Lower body of a 63 g indoor quadcopter; 50,000 a year, from a mould without side actions. Origin on the floor under the middle; y rearward, z up, mm.
- Frame: meets it at z 18.6, 40 wide amidships, about 20 toward the ends. Six 3 mm bosses end at z 18, at (±17.1, ±6.6) and (±5.8, -36.7), for 1.4 x 5 screws.
- Battery: 27.8 wide, slides in from the rear on z 8.5; a keel 1.2 wide reaches down to z 7.5 behind y 23; its tab stops at y 31. Side lugs reach x ±14.7 at z 13.4 to 15.6, with crests ending at y 9.4. Hold it, yet let a child pull it out.
- Main board: underside z 22.3, to be clamped upward.
- Sensor board: 22.4 wide, 0.8 thick, underside z 5.2; looks down at y 0, -8, -17.1 and 15.6.
- Navigation lamps at (±7.7, ±18.5) shine out at the corners.
- Pairing button: upright at (16.7, 0).
- USB port: right flank, y 0.
- Falls from 1.5 m.

Everything here has to leave a mould that opens up and down, so I shape each feature along z. ABS, injection moulded, suits a 1.05 mm shell with snap arms.

The screws sit in 3 mm wells that rise from the belly to z 17. That leaves a 1 mm web under each boss, and a 5 mm screw reaches 4 mm into the boss. Slim fingers reach z 22.3 and press the main board against the frame.

Two upright arms, 1.3 mm thick and 4.2 mm wide, stand at x ±14.0. The battery's lugs push them out 0.7 mm and settle in front of them, where the arms are at rest and don't creep. The tail is cut open down to the bay floor, so the battery's mouth needs no side action.

Four hooks lap 0.4 mm over the sensor board until two screws clamp it on its posts. A window in the belly under each hook lets the mould form the barb. Corner pockets take light windows, and a tube guides the pairing button.

CAD program (CadQuery, mm):

```python
"""Chassis."""

import math
import cadquery as cq

DRAFT = 1.0
LEAN = math.tan(math.radians(DRAFT))
CORNERS = [(1, -1), (-1, -1), (-1, 1), (1, 1)]  # front left, front right, rear right, rear left
SIDES = (1, -1)
SEAM = 18.6
WALL = 1.0
NOSE_Y = -39.4
FLANK_SCREWS = [(s * 17.1, y) for s in SIDES for y in (-6.6, 6.6)]
SCREWS = FLANK_SCREWS + [(s * 5.8, -36.7) for s in SIDES]
SCREW_D = 1.4
SHORT_SCREW_L = 4.0
BOSS_D = 3.0
BOSS_FOOT = 18.0
PILOT_D = 1.1
CLEAR_D = 1.6
SENSOR_SCREWS = [(4.2, -20.6), (0, 21.0)]
FLUTE_W, FLUTE_X = 9.2, -18.4
BELLY_Z, BELLY_CREASE, CHASSIS_TAIL = 0.3, 0.15, 31.0
MIDSHIP = [(9, 19.7, 13.0, BELLY_Z, 5.6), (12, 19.3, 12.2, BELLY_Z, 6.2), (15, 17.6, 9.0, BELLY_Z, 8.2), (18.5, 14.2, 4.8, BELLY_Z, 10.4), (22, 11.8, 3.3, BELLY_Z, 11.0)]
BELLY = [(NOSE_Y, 6.4, 3.0, 13.2, 16.4), (-38.8, 8.2, 3.1, 11.6, 16.3), (-37.5, 9.5, 3.2, 10.1, 16.2), (-35.3, 10.1, 3.2, 8.3, 15.8), (-30, 10.1, 3.2, 4.8, 13.6), (-25.5, 10.3, 3.2, 1.5, 11.6),
         *[(-y, *rest) for y, *rest in MIDSHIP[::-1]], (0, 20.0, 13.2, BELLY_Z, 5.4), *MIDSHIP,
         (25.5, 10.4, 3.2, BELLY_Z, 11.0), (28.5, 9.2, 3.1, 0.9, 10.0), (30.3, 7.9, 3.0, 2.6, 9.4), (CHASSIS_TAIL, 6.4, 2.9, 4.6, 9.2)]
HULL_WALL = 1.05
WELL_D, WELL_WALL, WELL_TOP = 3.0, 0.95, 17.0
PLATE_ENDS, PLATE_DEEP = (-34.8, 26.4), 0.15  # the shallow field that runs along the belly
PANEL, PANEL_DEEP = (24.2, 22.2), 0.35
FLOW_Y, FLOW_POD, FLOW_HOLE = 0.0, 7.8, 4.6
DOWN_Y, DOWN_FUNNEL, RANGE_HOLE = -8.0, (9.2, 5.2), (5.8, 3.0)
COLOUR_Y, COLOUR_WINDOW, COLOUR_HOLE = (-17.1, 15.6), (4.6, 6.8), (3.2, 5.4)
VENT_X, VENT, VENT_PITCH, VENTS = 8.2, (2.6, 1.0), 1.9, 7
HOOK_X, HOOK_Y, HOOK_W, HOOK_T, HOOK_BARB, HOOK_PLAY = 11.4, 6.6, 4.0, 0.9, 0.6, 0.2
LIGHT_X = 10.0
LIGHT_Y = 16.5
LIGHT_END = 22.6
LIGHT_TOP = 8.5
PAIR_X = 16.7
PAIR_DISH_D = 5.0
PAIR_DISH_TOP = 5.6
PAIR_D = 2.4
PAIR_TUBE_TOP = 17.6
BAY_FLOOR, BAY_W, BAY_MOUTH = LIGHT_TOP, 28.3, 17.6
PACK_H = 9.8
PACK_END = 34.8
KEEL_W, KEEL_H, KEEL_Y = 1.2, 1.0, 23.0
PACK = [(9.0, -22.0), (13.9, -14.4), (13.9, 24.0), (9.3, 28.0), (9.5, 33.2)]  # the half outline
PACK_SEAM = BAY_FLOOR + PACK_H / 2
CATCH_X = PACK[1][0] + 0.1
CATCH_Y = 9.9
CATCH_W = 4.2
CATCH_T = 1.3
CATCH_TOP = 16.0
CATCH_EDGE = 0.3
CATCH_LIFT = 0.7
CATCH_HOLD = 40
CATCH_LEAD = 25
BOARD_T = 0.8
MAIN_Z = 22.3
SENSOR_Z = 5.2
SENSOR_POSTS, SENSOR_PIN_D = [(s * 7.2, y) for s in SIDES for y in (-12.6, 12.6)], 1.2
NOSE_CLAMPS = [(s * 6.3, -29.5) for s in SIDES]


def level(z, x=0, y=0):
    return cq.Workplane("XY", origin=(x, y, z))


def both_sides(half):
    """A whole outline from its half at +x."""
    return [*half, *[(-x, y) for x, y in half[::-1]]]


def spread(rows, count, keys):
    """Rows at even steps on curves through the given rows that never overshoot them; the steps are measured in the first keys columns."""
    steps = [math.dist(a[:keys], b[:keys]) for a, b in zip(rows, rows[1:])]
    rates = [[(v - u) / h for u, v in zip(a, b)] for a, b, h in zip(rows, rows[1:], steps)]
    slopes = [rates[0], *([2 * p * q / (p + q) if p * q > 0 else 0 for p, q in zip(a, b)] for a, b in zip(rates, rates[1:])), rates[-1]]
    out = []
    for i in range(count):
        s, k = i * sum(steps) / (count - 1), 0
        while k < len(steps) - 1 and s > steps[k]:
            s, k = s - steps[k], k + 1
        t, h = s / steps[k], steps[k]
        out.append([(1 + 2 * t) * (1 - t) ** 2 * a + t * (1 - t) ** 2 * h * p + t * t * (3 - 2 * t) * b + t * t * (t - 1) * h * q for a, b, p, q in zip(rows[k], rows[k + 1], slopes[k], slopes[k + 1])])
    return out


def steepness(rows, k, column):
    """How much thicker a wall is across the section than square to its face."""
    a, b = rows[max(k - 1, 0)], rows[min(k + 1, len(rows) - 1)]
    return min(math.hypot(1, (b[column] - a[column]) / (b[0] - a[0])), 1.9)


def shortened(rows, by):
    """The rows with so much taken off each end."""
    def at(y):
        a, b = next((a, b) for a, b in zip(rows, rows[1:]) if a[0] <= y <= b[0])
        return [u + (v - u) * (y - a[0]) / (b[0] - a[0]) for u, v in zip(a, b)]
    first, last = rows[0][0] + by, rows[-1][0] - by
    return [at(first), *[r for r in rows if first + 0.5 < r[0] < last - 0.5], at(last)]


def outline(y, *runs):
    """A closed section at y: each run goes on from the end of the last, straight to one point or on a Bezier curve through three."""
    edges, here = [], runs[-1][-1]
    for run in runs:
        points = [cq.Vector(x, y, z) for x, z in (here, *run)]
        edges.append(cq.Edge.makeLine(*points) if len(run) == 1 else cq.Edge.makeBezier(points))
        here = run[-1]
    return cq.Wire.assembleEdges(edges)


def flipped(points):
    return [(-x, z) for x, z in points[::-1]]


def hull_body(wall=0.0):
    """The chassis' outer body, or with a wall the room inside it."""
    rows = spread(shortened(BELLY, wall), 48, 4)
    sections, rim = [], SEAM + 8 * wall
    for k, (y, half, flat, belly, flank) in enumerate(rows):
        half, belly = half - wall * steepness(rows, k, 1), belly + wall * steepness(rows, k, 3)
        side = half - 1.5 * LEAN * (SEAM - flank)
        curve = [(flat, belly), (flat + 0.56 * (side - flat), belly + BELLY_CREASE * (flank - belly)), (side - 0.08, flank - 0.56 * (flank - belly)), (side, flank)]
        back, top = flipped(curve), half + 1.5 * LEAN * (rim - SEAM)
        sections.append(outline(y, curve[:1], curve[1:], [(top, rim)], [(-top, rim)], back[:1], back[1:]))
    return cq.Workplane(obj=cq.Solid.makeLoft(sections))


def growth(height, draft):
    """How far a drafted face leans out over a height."""
    return height * math.tan(math.radians(draft))


def pads(points, size, top, foot=0.0, draft=0.6):
    """Drafted blocks that have their size at the top and widen toward the foot."""
    grow = 2 * growth(top - foot, draft)
    return level(foot).pushPoints(points).rect(size[0] + grow, size[1] + grow).extrude(top - foot, taper=draft)


def cones(points, z, r1, r2, height):
    """Upright cones with their feet at z."""
    return cq.Workplane(obj=cq.Compound.makeCompound([cq.Solid.makeCone(r1, r2, height, cq.Vector(x, y, z)) for x, y in points]))


def posts(points, r, top, foot=0.0, draft=0.6):
    """Drafted round posts that have their radius at the top and widen toward the foot."""
    return cones(points, foot, r + growth(top - foot, draft), r, top - foot)


def slabs(points, size, radius, top, height):
    """Straight blocks with rounded corners."""
    return level(top - height).pushPoints(points).rect(*size).extrude(height).edges("|Z").fillet(radius)


def funnel(z1, size1, z2, size2):
    """A rounded funnel at the range sensor."""
    low, high = [cq.Sketch().rect(*size).vertices().fillet(size[1] * 0.3) for size in (size1, size2)]
    return level(z1, 0, DOWN_Y).placeSketch(low, high.moved(cq.Location(cq.Vector(0, 0, z2 - z1)))).loft()


def end_draft(y, way, foot, top):
    """A wedge, narrowing from foot toward top, that gives the square end of a loft its draft."""
    points = [(y + way * out, z) for out, z in ((-0.02 - LEAN * abs(top - foot), foot), (2, foot), (2, top), (-0.02, top))]
    return cq.Workplane("YZ").polyline(points).close().extrude(BAY_W / 2, both=True)


def belly_field():
    """A shallow field just inside the belly's creases."""
    half = [(flat - 0.2, y) for y, _, flat, *_ in spread(BELLY, 48, 4) if PLATE_ENDS[0] + 1 < y < PLATE_ENDS[1] - 1]
    (front, rear), r = PLATE_ENDS, 0.9
    x1, x2 = half[0][0], half[-1][0]
    return (
        level(-1)
        .moveTo(0, front)
        .lineTo(x1 - r, front)
        .tangentArcPoint((x1, front + r), relative=False)
        .lineTo(*half[0])
        .spline(half[1:], includeCurrent=True)
        .lineTo(x2, rear - r)
        .tangentArcPoint((x2 - r, rear), relative=False)
        .lineTo(0, rear)
        .mirrorY()
        .extrude(SEAM)
        .cut(hull_body().translate((0, 0, PLATE_DEEP)))
    )


def belly_openings():
    """All that the belly's side of the mould forms: panel, sensor openings, vents, hook windows, screw wells and recesses."""
    floor = BELLY_Z + HULL_WALL
    panel_top = BELLY_Z + PANEL_DEEP
    vents = [(s * VENT_X, 1.0 + VENT_PITCH * (i - (VENTS - 1) / 2)) for s in SIDES for i in range(VENTS)]
    part = (
        slabs([(0, 0)], PANEL, 1.3, panel_top, 1)
        .cut(slabs([(0, FLOW_Y)], (FLOW_POD, FLOW_POD), 0.6, panel_top, 1))
        .cut(level(panel_top - 1).pushPoints([(s * (FLOW_POD / 2 - 0.4), FLOW_Y + FLOW_POD / 2 + 1) for s in SIDES]).rect(0.8, 2.8).extrude(1))
    )
    part = part.union(level(-1, 0, FLOW_Y).circle(FLOW_HOLE / 2).extrude(floor + 2))
    part = part.union(level(-1).pushPoints(vents).rect(*VENT).extrude(floor + 2))
    part = part.union(funnel(BELLY_Z - 0.1, DOWN_FUNNEL, SENSOR_Z - 2.2, RANGE_HOLE))
    part = part.union(slabs([(0, DOWN_Y)], RANGE_HOLE, RANGE_HOLE[1] * 0.3, SENSOR_Z - 1.2, 1))
    colours = [(0, y) for y in COLOUR_Y]
    part = part.union(level(BELLY_Z - 0.5).pushPoints(colours).rect(*COLOUR_HOLE).extrude(3.5))
    part = part.union(slabs(colours, COLOUR_WINDOW, 0.6, BELLY_Z + PLATE_DEEP + WALL, 2))
    part = part.union(pads([(sx * (HOOK_X - 0.5), sy * HOOK_Y) for sx, sy in CORNERS], (1.0, HOOK_W + 0.2), SENSOR_Z + BOARD_T + HOOK_PLAY, -1))
    part = part.union(posts(SCREWS, WELL_D / 2, WELL_TOP, -1))
    part = part.union(cones([(PAIR_X, 0)], -1, PAIR_DISH_D / 2 + 0.2, PAIR_DISH_D / 2, PAIR_DISH_TOP + 1))
    # the flute under the service port
    grow = growth(SEAM + 2, DRAFT)
    flute = cq.Sketch().rect(4 + 2 * grow, FLUTE_W + 2 * grow).vertices().fillet(0.8 + grow)
    part = part.union(level(-1, FLUTE_X - 2).placeSketch(flute).extrude(SEAM + 2, taper=DRAFT))
    lights = [(sx * (LIGHT_X + 4), sy * (LIGHT_Y + LIGHT_END) / 2) for sx, sy in CORNERS]
    return part.union(pads(lights, (8, LIGHT_END - LIGHT_Y), LIGHT_TOP, -1, DRAFT))


def hull_fittings():
    """What stands inside the chassis."""
    # screw wells
    part = posts(SCREWS, WELL_D / 2 + WELL_WALL, SEAM)
    part = part.union(pads([(x + math.copysign(2, x), y) for x, y in SCREWS], (3, WELL_D + 0.6), SEAM))
    part = part.union(pads([(FLUTE_X - 1, 0)], (2 + 2 * HULL_WALL, FLUTE_W + 1.4), SEAM))
    # fingers that guide the battery and clamp the main board against the frame's seats
    part = part.union(pads([(math.copysign(BAY_W / 2 + 0.6, x), y) for x, y in FLANK_SCREWS], (1.0, 1.6), MAIN_Z, draft=0.55))
    part = part.union(posts(NOSE_CLAMPS, 0.8, MAIN_Z, draft=0.55))
    part = part.union(pads([(x * 1.4, y) for x, y in NOSE_CLAMPS], (4.6, 0.9), SEAM - 1, -1, 0.55))
    # rails under the battery; the two in the tail back up its stop
    rails = [(sx * (HOOK_X + 0.6), sy * 12.9) for sx, sy in CORNERS] + [(s * 1.7, CHASSIS_TAIL - 3.3) for s in SIDES]
    part = part.union(pads(rails, (0.9, 6.2), BAY_FLOOR, draft=0.55))
    part = part.union(posts(SENSOR_POSTS, 1.1, SENSOR_Z, draft=DRAFT))
    part = part.union(posts(SENSOR_SCREWS, BOSS_D / 2, SENSOR_Z, draft=DRAFT))
    part = part.union(cones(SENSOR_POSTS[::3], SENSOR_Z, SENSOR_PIN_D / 2, SENSOR_PIN_D / 2 - 0.1, 1.5))
    part = part.union(funnel(BELLY_Z, [v + 2 * HULL_WALL for v in DOWN_FUNNEL], SENSOR_Z - 1.7, [v + 1.6 for v in RANGE_HOLE]))
    part = part.union(slabs([(0, y) for y in COLOUR_Y], [v + 1.8 for v in COLOUR_WINDOW], 1.2, BELLY_Z + 2 * WALL, 2 * WALL))
    part = part.union(slabs([(0, 0)], (PANEL[0] - 3.8, PANEL[1] + 1), 1.3, BELLY_Z + HULL_WALL + PANEL_DEEP, WALL))
    # guide of the pairing button
    part = part.union(cones([(PAIR_X, 0)], 0, PAIR_DISH_D / 2 + 1.1, PAIR_DISH_D / 2 + 0.9, PAIR_DISH_TOP + HULL_WALL))
    tube_h = PAIR_TUBE_TOP - 2
    tube_w = PAIR_D + 2.3 + 2 * growth(tube_h, 0.6)
    part = part.union(level(2, PAIR_X + 1.5).slot2D(3 + tube_w, tube_w).extrude(tube_h, taper=0.6))
    return part.intersect(hull_body(HULL_WALL / 2))


def board_hook():
    """One of the four hooks that hold the sensor board until it is screwed down, at +x."""
    catch = SENSOR_Z + BOARD_T + HOOK_PLAY
    profile = [(HOOK_X - 0.04, BELLY_Z + 0.5), (HOOK_X + HOOK_T + 0.1, BELLY_Z + 0.5), (HOOK_X + HOOK_T - 0.1, catch + 1.7), (HOOK_X + 0.1, catch + 1.7),
               (HOOK_X - HOOK_BARB, catch + 0.4), (HOOK_X - HOOK_BARB, catch), (HOOK_X - 0.1, catch)]
    width = both_sides([(HOOK_W / 2 - LEAN * (z - catch), z) for z in (0, BAY_FLOOR)])
    return (
        cq.Workplane("XZ").polyline(profile).close().extrude(HOOK_W, both=True)
        .intersect(cq.Workplane("YZ").polyline(width).close().extrude(BAY_W))
    )


def catch_arms():
    """The battery's two spring arms rise from the bilge. Lifted by 0.7, each presses with 4 N at 1% strain; with the friction of the battery's blade connector the battery goes in with 11 N and comes out with 16 N."""
    x, y = CATCH_X, CATCH_Y
    points = [(x, y + CATCH_EDGE / math.tan(math.radians(CATCH_HOLD))), (x + CATCH_EDGE, y), (x + CATCH_T, y), (x + CATCH_T, y + CATCH_W), (x + CATCH_EDGE, y + CATCH_W),
              (x, y + CATCH_W - CATCH_EDGE / math.tan(math.radians(CATCH_LEAD)))]
    return (
        level(0).polyline(points).close()
        .offset2D(growth(CATCH_TOP, 0.55), "intersection")
        .extrude(CATCH_TOP, taper=0.55)
        .mirror("YZ", union=True)
        .intersect(hull_body(HULL_WALL / 2))
    )


def bay_mouth():
    """The opening in the tail through which the battery slides; it is wider where the lugs pass."""
    # the keel's notch
    mouth = level(BAY_FLOOR - KEEL_H - 0.3, 0, KEEL_Y).box(KEEL_W + 0.8, PACK_END - KEEL_Y, 2 * KEEL_H, centered=(True, False, False))
    for z, half, y in ((BAY_FLOOR, BAY_W / 2, BAY_MOUTH), (PACK_SEAM - 0.4, CATCH_X + CATCH_LIFT + 0.3, BAY_MOUTH - 0.8)):
        points = both_sides([(half, y - 1.6), (half, y), (BAY_W, y), (BAY_W, PACK_END)])
        mouth = mouth.union(level(z).polyline(points).close().extrude(SEAM, taper=-0.6))
    return mouth


def well_mouths():
    """Screw holes and pilots, the seats of the frame's bosses and the pairing button's bore."""
    pilot_h = SHORT_SCREW_L - BOARD_T + 0.5
    return (
        cones(SCREWS, BOSS_FOOT, BOSS_D / 2 + 0.07, BOSS_D / 2 + 0.25, 1)
        .union(level(BOSS_FOOT - 1.5).pushPoints(SCREWS).circle(CLEAR_D / 2).extrude(1.5))
        .union(level(SENSOR_Z - pilot_h).pushPoints(SENSOR_SCREWS).circle(PILOT_D / 2).extrude(pilot_h))
        .union(cones(SENSOR_SCREWS, SENSOR_Z - 0.3, PILOT_D / 2, SCREW_D / 2 + 0.05, 0.3))
        .union(cones([(PAIR_X, 0)], PAIR_DISH_TOP - 0.5, PAIR_D / 2 + 0.1, PAIR_D / 2 + 0.22, PAIR_TUBE_TOP - PAIR_DISH_TOP + 1))
    )


def make_chassis():
    room = (
        hull_body(HULL_WALL)
        .cut(end_draft(NOSE_Y + HULL_WALL, -1, BAY_FLOOR, SEAM + 1))
        .cut(end_draft(CHASSIS_TAIL - HULL_WALL, 1, 0, BAY_FLOOR + 1))
    )
    hooks = board_hook().translate((0, -HOOK_Y, 0)).mirror("YZ", union=True).mirror("XZ", union=True)
    return (
        hull_body()
        .cut(end_draft(NOSE_Y, -1, BAY_FLOOR, SEAM + 1))
        .cut(end_draft(CHASSIS_TAIL, 1, 0, BAY_FLOOR + 1))
        .cut(room)
        .union(hull_fittings())
        .union(hooks)
        .union(catch_arms())
        .cut(belly_field())
        .cut(belly_openings())
        .cut(bay_mouth())
        .cut(well_mouths())
    )


result = make_chassis()
```
